Bar trays are picked up by their ends. This lip, on a tray's far end, rests on a carriage's ledge and is locked there by two pins.

Datum: middle of the tray, top edge of its end plate.

- It joins the end plate's outer face, flush with the top.
- Its bearing edge lies 50 mm below the top, in a ledge groove 20 mm wide and 10 mm deep, centred 45 mm out from the plate.
- Two 16 mm pins lock at x = −223 and +107, 16 mm above the bearing edge. They rise from below on a 58 mm arc through 30°, about 8 mm to one side at the start.
- The tray may shift 6 mm on the pins.
- Ledge length: 500 mm.
- Load: 16 kN, downward on the tray.
- 468 a year.

An angle gives both legs needed: one reaches out from the plate, the other hangs into the groove. With 50 × 50 × 8 mm the hanging leg is centred 46 mm out and has room either way in the groove. It is 500 mm long, like the ledge.

16 kN at 46 mm bends the level leg with 0.74 kN m, about 138 N/mm² over the full length, so I choose S355. A load to one side crowds this toward one end, and a load test has to settle that.

The notches are milled 28 mm wide and 30 mm deep with a round end, which leaves 6 mm all round a locked pin. The pins come in sideways, so each mouth opens by 5 mm a side over the lowest 12 mm. The level leg stays whole.

The part in CadQuery (millimetres):

```python
"""Far tray lip. The brief's x runs along z here; x runs from the hanging leg's outer face to the end plate at x = 50, and y runs down from the plate's top edge."""

import cadquery as cq

SIDES = (-1, 1)  # left, right
LIP_W, LIP_H, LIP_WALL, LIP_L = 50, 50, 8, 500
NOTCH_W, NOTCH_DEPTH, NOTCH_FLARE = 28, 30, (5, 12)  # for the catch pins, with a mouth that clears their arc
HOOK_X = 165
CATCH_REACH = 58
CATCH_X = [side * HOOK_X - CATCH_REACH for side in SIDES]


def profile(w, h, wall):
    """The section of a stock bar."""
    return (
        cq.Workplane("XY")
        .polyline([(0, 0), (w, 0), (w, wall), (wall, wall), (wall, h), (0, h)])
        .close()
    )


def lip_notches(far):
    return [x if far else -x for x in CATCH_X]


far = True

half, (wider, deep) = NOTCH_W / 2, NOTCH_FLARE
part = profile(LIP_W, LIP_H, LIP_WALL).extrude(LIP_L / 2, both=True)
for z in lip_notches(far):
    mouth = cq.Workplane("YZ", origin=(0, LIP_H, z))
    slot = mouth.slot2D(2 * NOTCH_DEPTH, NOTCH_W).extrude(LIP_WALL)
    flare = (
        mouth.polyline([(-deep, -half), (0, -half - wider), (0, half + wider), (-deep, half)])
        .close()
        .extrude(LIP_WALL)
    )
    part = part.cut(slot).cut(flare)

result = part
```
